Fuel tank for a petrol-electric drone, 25 a year. It holds at least 19 litres of 30:1 petrol and oil, and sees 1.5 g in flight, hard landings and constant vibration.

Datum: centre of the belly's inside floor, y to the tail, mm.
- Room: a lid at 145 up. Side walls 226 from the centre at the floor, leaning out 23°. On the diagonals the floor turns up 27° beyond 254, and arms begin at 292.
- It lies between foam pads, 104 across and 6 thick when squeezed, on floor and lid at (±95, ±95). Through each pad stands a round locating post, 46 across and 28 long. Two foam strips, 25 × 260, lie under the flanks at x = ±192.5.
- Four through-wall pumps with grommets for 25 mm holes, one on each diagonal, 102 up, facing outward.
- Filler: a 40 mm neck at (0, 180), up to 253. It passes through a 48 mm hole in the lid and, at 246, through a rubber ring in a 46 mm hole in the cover above.
- Fuel must not surge freely.

Fuel, vibration and a low number point to a seamless hollow moulding, so I choose HDPE, rotationally moulded. Blow moulding would need a dearer tool than 25 a year can carry.

The body is an octagon, 444 mm between its main sides and 524 between the diagonal ones, 133 mm high between the squeezed pads. With 2.5 mm walls it holds about 21 litres.

Four pillars run right through it at (±95, ±95), 50 mm at the waist. They do three jobs: they tie the broad floor and roof together so these don't bulge, they slow the fuel, and they take the locating posts with about 3.5 mm of play a side, which covers the scatter and swelling of a moulded tank.

Walls and pillars have 2° of draft from a parting line at mid-height. Edges are rounded at 16 mm on the floor and 12 on the roof, and upright corners at 50, so the powder flows and the wall stays even. The neck's root has a 5 mm radius outside, which ends 1 mm under the lid: with a sharp root the wall would come out thin there and vibration could crack it. Edges of 16 mm on the roof would leave only 2.3 mm of flat beside the neck, too little for that radius. The neck is moulded closed and cut open afterwards, and the four pump holes are drilled in a jig.

Two neighbours must make room for the neck. It is 43.6 mm across at the lid, whose 48 mm hole leaves it only 2.2 mm a side. The posts let the tank shift by 3.5 mm, so the neck would chafe on the hole's edge: I ask the lid's designer for a 54 mm hole, which leaves 5.2 mm a side. The cover's 46 mm hole leaves the neck 2.8 mm a side, filled with rubber, so the same shift would strain the neck's root. I ask the cover's designer for 54 mm too, with a thin, folded rubber ring that gives 5 mm each way, since the tank can also turn a little on its posts, which moves the neck by up to 4.7 mm.

The part in CadQuery (millimetres):

```python
"""Tank. Holds 21 litres of 30:1 mix. z = 0 lies 150 above the belly's inside floor; x and y are the brief's."""

import math
import cadquery as cq

HEADINGS = (-135, -45, 45, 135)  # looking forward: front right, front left, rear left, rear right
SHEET = 2
TUB_TOP = -5
TUB_FLOOR = -152
TANK_HALF, TANK_CORNER, TANK_WALL, TANK_R, TANK_DRAFT = 222, 262, 2.5, 16, 2
TANK_PAD = (104, 8, 6)
TANK_TOP, TANK_FLOOR = TUB_TOP - TANK_PAD[2], TUB_FLOOR + SHEET + TANK_PAD[2]
FILLER_AT = (0, 180)
FILLER_D = 40
FILLER_TOP = 103
NECK_R, ROOF_R = 5, 12  # outside of the neck's root; the roof's edges, which leave it a flat to run out on
PUMP_D = 25
PUMP_LEVEL = -48
BAFFLES_AT, BAFFLE_D = [(x, y) for x in (-95, 95) for y in (-95, 95)], 50


def sin(angle):
    return math.sin(math.radians(angle))


def cos(angle):
    return math.cos(math.radians(angle))


def tan(angle):
    return math.tan(math.radians(angle))


def both_sides(half):
    """A symmetric outline from its half at positive x."""
    return [*half, *[(-x, y) for x, y in reversed(half) if x]]


def octagon(half, corner):
    side = corner * math.sqrt(2) - half
    return both_sides([(side, -half), (half, -side), (half, side), (side, half)])


def outline(points, level, radius):
    """A polygon with rounded corners at a level."""
    sketch = cq.Sketch().polygon([*points, points[0]]).vertices().fillet(radius)
    return sketch.moved(cq.Location(cq.Vector(0, 0, level)))


PUMP_SEAT = cq.Plane(
    origin=(TANK_CORNER - (PUMP_LEVEL - (TANK_TOP + TANK_FLOOR) / 2) * tan(TANK_DRAFT), 0, PUMP_LEVEL),
    xDir=(0, 1, 0),
    normal=(cos(TANK_DRAFT), 0, sin(TANK_DRAFT)),
)


def tank_body(inset=0):
    """The tank's outside, or its room; four through-pillars brake the fuel and tie the broad faces together."""
    middle, half = (TANK_TOP + TANK_FLOOR) / 2, (TANK_TOP - TANK_FLOOR) / 2 - inset
    lean = half * tan(TANK_DRAFT)
    plans = []
    for k in (-1, 0, 1):
        shrink = inset + abs(k) * lean
        plans.append(outline(octagon(TANK_HALF - shrink, TANK_CORNER - shrink), middle + k * half, 50 - shrink))
    body = cq.Workplane("XY").placeSketch(*plans).loft(ruled=True)

    r = BAFFLE_D / 2 + inset
    pillar = [(0, middle - half), (r + lean, middle - half), (r, middle), (r + lean, middle + half), (0, middle + half)]
    for x, y in BAFFLES_AT:
        body = body.cut(
            cq.Workplane("XZ", origin=(x, y, 0)).polyline(pillar).close().revolve(360, (0, 0), (0, 1))
        )

    body = body.edges("<Z").fillet(TANK_R - inset)
    body = body.edges(">Z").fillet(ROOF_R - inset)

    neck = cq.Solid.makeCone(
        FILLER_D / 2 + 2 - inset,
        FILLER_D / 2 - inset,
        FILLER_TOP + 8 - TANK_TOP + 8 - inset,
        pnt=cq.Vector(*FILLER_AT, TANK_TOP - 8),
    )
    body = body.union(cq.Workplane(obj=neck))
    root = cq.selectors.NearestToPointSelector((*FILLER_AT, middle + half))
    return body.edges(root).fillet(NECK_R + inset)


tank = tank_body().cut(tank_body(TANK_WALL))
tank = tank.cut(cq.Workplane("XY", origin=(*FILLER_AT, FILLER_TOP)).circle(FILLER_D).extrude(20))

pump_bore = cq.Workplane(PUMP_SEAT).workplane(offset=1).circle(PUMP_D / 2).extrude(-2 * TANK_WALL)
for a in HEADINGS:
    tank = tank.cut(pump_bore.rotate((0, 0, 0), (0, 0, 1), a))

result = tank
```
